On the ceramic of a power module, this conductor collects the positive output of a three-phase rectifier. Positions are from the ceramic's centre, in mm.

- Ceramic: 70 x 32. Its back carries 0.3 copper foil.
- Three diode chips, 5 x 5 and 10 W each, are soldered on at x = -29.4, -20.0 and -10.6, y = -0.8.
- Two terminals with feet at (-36.8, 7.62) and (-36.8, 11.43) are each reached by three 0.5 wires. Together they carry 35 A.
- Other copper: below, up to y = -4.8. Above, from y = 3.2 between x = -30.8 and -6. To the right, from x = -6. Beside the terminals, from x = -30.8, and above them from y = 12.8.
- Keep 0.7 from other copper and 0.8 from the ceramic's edge, under gel.
- We cannot etch. Yearly need: 200,000.

Three chips in a row and two terminals round the corner give an L. It is blanked from 0.3 ETP copper foil, the same thickness as the back foil, so the ceramic is pulled almost equally from both faces. Direct bonding then fixes it to the ceramic.

The main band runs from x = -34 to -6.8 and from y = -4 to 2.4. That leaves 0.7 of copper above and below each chip for the solder, and 0.8 to the neighbours.

An arm 2.4 wide climbs along the left edge to y = 12, so that wires from both terminals land close to their feet. Its section is 2.4 x 0.3 = 0.72 mm². At 35 A the 8 mm up to the upper bonds makes at most 0.24 W, which the ceramic takes away. The arm stops 1 mm short of the ceramic's edge. Corners are rounded to 0.3 for the blanking die and to ease the field in the gel.

CAD program (CadQuery, mm):

```python
"""Rectifier plus track. X and Y are from the ceramic's centre, Z from the underside of the baseplate it is soldered to."""

import cadquery as cq

PLATE_T = 3
SOLDER_T, FOIL_T, CERAMIC_T = 0.4, 0.3, 0.38
FOIL_Z = PLATE_T + SOLDER_T
CERAMIC_Z = FOIL_Z + FOIL_T
TRACK_Z = CERAMIC_Z + CERAMIC_T
CERAMIC_L, MARGIN, GAP, TRACK_R = 70, 1, 0.8, 0.3
CU_X = CERAMIC_L / 2 - MARGIN
ARM_X, ARM_Y = -31.6, 12
N_HIGH, P_END, P_HIGH = -4.8, -6.8, 2.4
TRACK = [(-CU_X, N_HIGH + GAP), (P_END, N_HIGH + GAP), (P_END, P_HIGH), (ARM_X, P_HIGH),
         (ARM_X, ARM_Y), (-CU_X, ARM_Y)]

# pads and tracks are blanked and set out by a stencil, not etched after bonding
result = (
    cq.Workplane("XY", origin=(0, 0, TRACK_Z))
    .polyline(TRACK)
    .close()
    .extrude(FOIL_T)
    .edges("|Z")
    .fillet(TRACK_R)
)
```
